The bed of a hand shear rests at its left end on a shelf; 300 a year. Sizes are from the post's inner face, and forward and up from the cross shaft's axis.

The post's face runs from 30 to 80 mm forward. The bed's seat covers 25 to 135 mm from the post and 65 to 145 mm forward, 157 mm up. A shoulder under the bed bears on the shelf's end at 135 mm and squares the housing. To set the blade gap, the bed slides 1.5 mm forward or back. M10 screws go down through a slot in the bed 115 from the post, 125 forward, and up into it at 65, 85 forward. The bed's apron hangs behind, its face 37 mm forward. A gusset supports the shelf out to 34 mm.

Load: 1,954 N of cut, 500 N on the table and about 400 N of bed.

Top and end of this shelf position the bed, yet welding pulls it out of true. It is therefore laser-cut from 12 mm S235 with stock on its end, welded to the post, and only then milled: the top down to 10 mm, the end to 135 mm. The milling stops 20 mm from the post, 5 mm clear of the bed's end.

In the worst case the bed bears only on the inner end, 101 mm beyond the gusset. Then 2,854 x 101 = 288 N m bends a section of 105 x 10 mm to about 165 N/mm², below the 235 of this steel.

The rear edge lies 40 mm forward, 3 mm clear of the apron, so the bed can shift. The part in front of the post stops 25 mm short of the post's plane, as there is nothing to weld to.

The screw from above gets an M10 thread. The one from below moves with the bed, so it gets a slot 11 mm wide with 3 mm between its end centres.

The part in CadQuery (millimetres):

```python
"""Left shelf. The origin is the rear corner of its underside, on the post, 40 mm forward of the shaft's axis and 147 mm above it.
x runs from the post toward the machine's middle, y to the rear and z up. The places below are from the machine's middle and the shaft's axis."""

import cadquery as cq

CORNER_R = 4
LAND = 5  # left beside a joint for its fillet weld
FRAME_BOLT = 10  # joins legs, housings and bed
POST_IN = 1060
POST_Y = 80
TABLE_X = 1010
TABLE_FRONT = -145
BED_END = 1035
BLOCK_W = 30
BLOCK_X = TABLE_X - BLOCK_W / 2
SHELF_T, SHELF_IN, SHELF_BACK = 10, 925, -40
SHELF_PLATE_T, SHELF_SEAT_END = 12, BED_END + LAND
BED_BOLTS = ((945, -125), (BLOCK_X, -85))  # the first goes down into the shelf, the second up into the block
BED_SHIFT = 3  # length of their slots
CLEAR = {6: 6.6, 8: 9, 10: 11, 12: 13.5}
side = -1
stock = 0


def local(x, y):
    return side * (x - POST_IN), y - SHELF_BACK


inner = SHELF_IN - stock
corners = [(POST_IN, SHELF_BACK), (inner, SHELF_BACK), (inner, TABLE_FRONT), (BED_END, TABLE_FRONT), (BED_END, -POST_Y - LAND), (POST_IN, -POST_Y)]

plate = (
    cq.Workplane("XY")
    .polyline([local(*corner) for corner in corners])
    .close()
    .moveTo(*local(*BED_BOLTS[0]))
    .circle(FRAME_BOLT / 2)
    .moveTo(*local(*BED_BOLTS[1]))
    .slot2D(BED_SHIFT + CLEAR[FRAME_BOLT], CLEAR[FRAME_BOLT], 90)
    .extrude(SHELF_PLATE_T)
    .edges("|Z")
    .edges(cq.selectors.NearestToPointSelector((*local(BED_END, TABLE_FRONT), SHELF_PLATE_T / 2)))
    .fillet(CORNER_R)
)
above_shelf = (
    cq.Workplane("XY")
    .box(2 * SHELF_SEAT_END, -2 * TABLE_FRONT, SHELF_PLATE_T, centered=(True, True, False))
    .translate((*local(0, SHELF_BACK), SHELF_T))
)

result = plate.cut(above_shelf)
```
